- The cloth back of a folding armchair, stretched between two upright posts. 5,000 a year, in sun and rain.
- Datum: chair centreline, and the posts' lower ends. The hem's fold hangs 2 mm lower.
- Each post is 30 mm front to back and 12 mm wide, centred 197.5 mm out, 370 mm tall with its end caps.
- Each post pivots 180.5 mm up. From outside, a 30 × 16 mm neck, turned 7.5°, reaches the post. From inside, an M6 screw with a 22 mm washer does.
- The arms' inner faces are 212 mm out.
- As the chair snaps open the posts spread, and the cloth should give 5 mm a side before it pulls.
- It bears 560 N from the sitter's back. No raw edge should show.

Coated polyester weave, 0.5 mm thick, sheds water and needs no frame beyond the posts. It is cut with a steel-rule die, holes included, then hemmed top and bottom and sewn into a sleeve along each side with a 20 mm seam.

Hems turned once, onto the sitter's side, would leave their cut edges in sight, and the sleeves' ends and the seams' edges would be bare. So the hems are sewn first and run on round the outside of the sleeves, and every hem and seam has 10 mm more cloth to tuck its cut edge under. The holes' edges hide behind the arm and the washer. Where a hem passes through a seam, nine layers meet. That is 4.5 mm of cloth, and takes a heavy sewing machine.

The sleeves are deliberately loose one way: 17 mm inside for a 12 mm post, which gives the 5 mm of spread. Front to back they have only 1 mm of ease. The outer wall ends 209 mm from the centreline, 3 mm short of the arm. The hems round it end at 210 mm, 2 mm short.

Each sleeve has two different holes at the pivot. The outer wall has a 35 × 23 mm opening that clears the turned neck by about 2 mm all round, so the cloth can move there. The inner wall has a 10 mm hole for the screw, small enough for the 22 mm washer to clamp the cloth against the post.

That clamp would cost a plain sleeve its ease at the pivot. Less than 3 mm of cloth would be free between the washer and the seam, so there the cloth would pull after less than 1 mm of spread, not 5 mm. So the inner wall has 5 mm more cloth between the hole and the seam, which lies as a swell beside the washer. With the post 5 mm out, the seam starts 13.8 mm inward of the washer's edge and 1.9 mm in front of it, and the cloth must span √(13.8² + 1.9²) = 13.9 mm. It has 14.8 mm free.

CAD program (CadQuery, mm):

```python
"""Back. Lies with its sleeves upward and +Y pointing down the chair; the origin is on the centreline, halfway up the posts. A hub's neck passes freely through the outer wall of each; a washer clamps the inner wall."""

import math

import cadquery as cq

WALL = 4.5  # of the arm, above its pocket
LEG_D, REAR_LEG = 35, 376
ARM_Z = 683
BOX = 32  # the pocket behind the arm
BAR_W, BAR_T, BAR_R = 30, 12, 1.5
CLOTH, HEM, SEAM, LAYER = 0.5, 18, 20, 0.6  # LAYER: from middle to middle of two sewn layers
HEM_DROP, TUCK = 2, 10  # from a post's end to the hem's fold; cloth that hides a cut edge
BACK_H, BACK_Z, POST_X = 370, 482, 197.5
EASE, EASE_BEHIND = 5, 1  # room in each sleeve: the posts spread into it as the fold passes centre
FULL = 5  # more cloth between washer and seam, so that the clamped wall can spread too; it lies as one swell
NECK_HOLE, NECK_HOLE_R, CLOTH_HOLE = (35, 23), 6, 10  # in a sleeve, 2 clear of the hub's neck and of the screw
REAR_FACE = REAR_LEG + LEG_D
PIVOT_Y, PIVOT_Z = REAR_FACE + BOX / 2, ARM_Z - WALL - BOX / 2
WRAP_R, WIDE_FLAT, NARROW_FLAT = BAR_R + CLOTH / 2, BAR_W - 2 * BAR_R + EASE_BEHIND, BAR_T - 2 * BAR_R + EASE
SWELL = FULL / 2 - (math.pi - 2) * WRAP_R  # the swell's straight sides; its bends hold the rest
# the seam lies four layers up, over its tuck and the two layers of hem on that
BACK_FOLDS = [(POST_X + (NARROW_FLAT + EASE) / 2, 90, WRAP_R), (WIDE_FLAT, 90, WRAP_R), (NARROW_FLAT, 90, WRAP_R),
              (WIDE_FLAT - 4 * LAYER, -180, WRAP_R), (SWELL, 180, WRAP_R), (SWELL, -90, WRAP_R),
              (SEAM, 180, LAYER / 2), (TUCK, 0, 0)]
BACK_Y = PIVOT_Y - (BAR_W + CLOTH) / 2


def folded(plane, folds, layers=1):
    """The section of a cloth that starts along +x and follows its folds. Further layers lie outside its loop."""

    def step(station, length, turn=0.0):
        x, y, way = station
        along = way + turn / 2
        return x + length * math.cos(along), y + length * math.sin(along), way + turn

    def beside(station, distance):
        x, y, way = station
        return x - distance * math.sin(way), y + distance * math.cos(way)

    def draw(section, run, distance):
        points = [beside(station, distance) for station in run[1:]]
        return section.lineTo(*points[0]) if len(points) == 1 else section.threePointArc(*points)

    # the middle line: two stations for a straight, three for an arc
    runs, at = [], (0.0, 0.0, 0.0)
    for straight, turn, radius in folds:
        end = step(at, straight)
        runs.append([at, end])
        at = end
        if turn:
            half = math.radians(turn) / 2
            chord = 2 * radius * math.sin(abs(half) / 2)
            middle = step(at, chord, half)
            end = step(middle, chord, half)
            runs.append([at, middle, end])
            at = end

    inner, outer = CLOTH / 2, CLOTH / 2 - layers * CLOTH
    section = cq.Workplane(plane).moveTo(*beside(runs[0][0], inner))
    for run in runs:
        section = draw(section, run, inner)
    section = section.lineTo(*beside(at, outer))
    for run in reversed(runs):
        section = draw(section, run[::-1], outer)
    return section.close()


def sling(folds, depth):
    """A cloth in the XY plane, with a loop along each side. The hems along the other two edges run on round the loops."""
    fold = depth / 2 + HEM_DROP
    half = folded("XZ", folds).extrude(fold - HEM, both=True)
    for s in (-1, 1):  # a hem's three layers are sewn flat, and drawn as one
        middle = cq.Plane(origin=(0, s * (fold - HEM / 2), 0), xDir=(1, 0, 0), normal=(0, -1, 0))
        half = half.union(folded(middle, folds, 3).extrude(HEM / 2, both=True))
    return half.union(half.mirror("YZ"))


back = sling(BACK_FOLDS, BACK_H)
for s in (-1, 1):
    axis = cq.Plane(origin=(s * POST_X, BACK_Z + BACK_H / 2 - PIVOT_Z, PIVOT_Y - BACK_Y),
                    xDir=(0, 1, 0), normal=(s, 0, 0))
    neck_hole = cq.Workplane(axis).rect(*NECK_HOLE).extrude(BAR_T + EASE).edges("|X").fillet(NECK_HOLE_R)
    screw_hole = cq.Workplane(axis).circle(CLOTH_HOLE / 2).extrude(-BAR_T)
    back = back.cut(neck_hole).cut(screw_hole)

result = back
```
